A drone's rotor arm plugs into this piece at the end of a body stub. Measure z outward along the arm, from the plane where the arm's ring nut begins.

- Stub: nylon, bore 37 mm, outside 40 mm, ending at z -0.5. Four M2.5 × 5 screws enter through its wall at z -10, at 45° to the vertical.
- Rib inside the stub: flat end at z -22.5, with M3 threads 10.5 mm above and below the axis.
- Electrical receptacle: a 14 mm nose that comes through from the rib and floats by 0.3 mm.
- Arm: a 26.95 mm spigot down to z -17, with a 24 × 1.5 O-ring at z 7 that seals in this piece's bore, a flange that lands at z 12, and a 2.5 mm guide pin at radius 15.75 that reaches z 1, straight above the axis or, on half the arms, straight below.
- Ring nut: M38 × 1.5 from z 5 to 12. A 36 × 1.5 O-ring at z 2.3 brakes it.
- Load: 30 N across the arm at z 255.
- Rain; 900 a year.

Nearly every surface is round about one axis, so the socket is turned from 6061 bar and drilled in a jig. The rib sets its position, and the stub stops 0.5 mm short, so an inexact moulding can't push it out of place.

The 27 mm bore is held to H8 for the spigot. A 2.5 mm end wall takes the two M3 screws, with a 14.6 mm hole for the floating nose. The inner tail is 30 mm outside, with a 1.5 mm wall. One screw pulls with 30 × 277.5 / 21 = 396 N, 3 mm inside it: some 95 MPa in 12 mm of end wall.

Outside, a 36.8 mm land leaves a 0.1 mm film of epoxy in the stub and holds the M2.5 threads. A groove beside it takes spare adhesive. The guide pin's 2.7 mm hole runs 12 mm deep in the thick threaded nose, with about 0.9 mm of metal towards the bore.

CAD program (CadQuery, mm):

```python
"""Arm socket. z runs as in the brief; -x points up, or down on the arms whose guide pin lies below."""

import cadquery as cq

M3_CLEAR = 3.4
WALL = 2  # the stub's wall as moulded; the nylon takes up its outdoor damp before it is trimmed, bored 1 mm wider and bonded
STUB_D = 40
STUB_BORE = STUB_D - 2 * WALL + 1
STUB_SCREW_M = 2.5
STUB_SCREW_IN = 10
STUB_SCREW_ANGLES = (45, 135, 225, 315)
FORK_SCREW = 10.5
COUPLING_M = 38
SOCKET_IN, SOCKET_NOSE, SOCKET_BORE, SOCKET_END_T = 22.5, 12, 27, 2.5
SOCKET_TAIL_D, SOCKET_LAND, SOCKET_WAIST, SOCKET_BOND = 30, 14, (-6.5, -2.5), 0.1  # the land for the stub's screws; the waist takes the spare adhesive
BRAKE_AT = 2.3
BRAKE_GROOVE_D = 36.1
BRAKE_GROOVE_W = 2.2
KEY_R = 15.75
KEY_HOLE_D = 2.7
KEY_HOLE_L = 12
NOSE_D = 14
FLOAT = 0.3
NOSE_HOLE_D = NOSE_D + 2 * FLOAT
SLEEVE_D = STUB_BORE - 2 * SOCKET_BOND


def turned(*corners):
    """A solid of revolution about z through the corners (diameter, z)."""
    return cq.Workplane("XZ").polyline([(d / 2, z) for d, z in corners]).close().revolve(360, (0, 0), (0, 1))


def groove(d, ends):
    """What a grooving tool takes off, down to that diameter."""
    return turned((d, ends[0]), (2 * d, ends[0]), (2 * d, ends[1]), (d, ends[1]))


SOCKET_GROOVES = [(SOCKET_TAIL_D, SOCKET_WAIST), (BRAKE_GROOVE_D, (BRAKE_AT - BRAKE_GROOVE_W / 2, BRAKE_AT + BRAKE_GROOVE_W / 2))]
SOCKET_SLEEVE = [(SOCKET_TAIL_D - 1, -SOCKET_IN), (SOCKET_TAIL_D, 0.5 - SOCKET_IN), (SOCKET_TAIL_D, -SOCKET_LAND), (SLEEVE_D - 2, -SOCKET_LAND), (SLEEVE_D, 1 - SOCKET_LAND),
                 (SLEEVE_D, 0), (COUPLING_M, 0)]
SOCKET_THREAD = [(COUPLING_M - 2, SOCKET_NOSE), (COUPLING_M, SOCKET_NOSE - 1)]
SOCKET_HOLLOW = [(SOCKET_BORE + 1, SOCKET_NOSE), (SOCKET_BORE, SOCKET_NOSE - 1), (SOCKET_BORE, SOCKET_END_T - SOCKET_IN),
                 (NOSE_HOLE_D, SOCKET_END_T - SOCKET_IN), (NOSE_HOLE_D, -SOCKET_IN)]
SOCKET_SCREWS = [(FORK_SCREW, 0), (-FORK_SCREW, 0)]

socket = turned(*SOCKET_SLEEVE, *SOCKET_THREAD[::-1], *SOCKET_HOLLOW)
for d, ends in SOCKET_GROOVES:
    socket = socket.cut(groove(d, ends))

stub_screw = (
    cq.Workplane("YZ", origin=(STUB_D / 2, 0, -STUB_SCREW_IN))
    .circle(STUB_SCREW_M / 2)
    .extrude(-((STUB_D - SOCKET_BORE) / 2 + 1))
)
for a in STUB_SCREW_ANGLES:
    socket = socket.cut(stub_screw.rotate((0, 0, 0), (0, 0, 1), a))

key_hole = cq.Workplane("XY", origin=(-KEY_R, 0, SOCKET_NOSE)).circle(KEY_HOLE_D / 2).extrude(-KEY_HOLE_L)
fork_screws = (
    cq.Workplane("XY", origin=(0, 0, -SOCKET_IN))
    .pushPoints(SOCKET_SCREWS)
    .circle(M3_CLEAR / 2)
    .extrude(2 * SOCKET_END_T)
)

result = socket.cut(key_hole).cut(fork_screws)
```
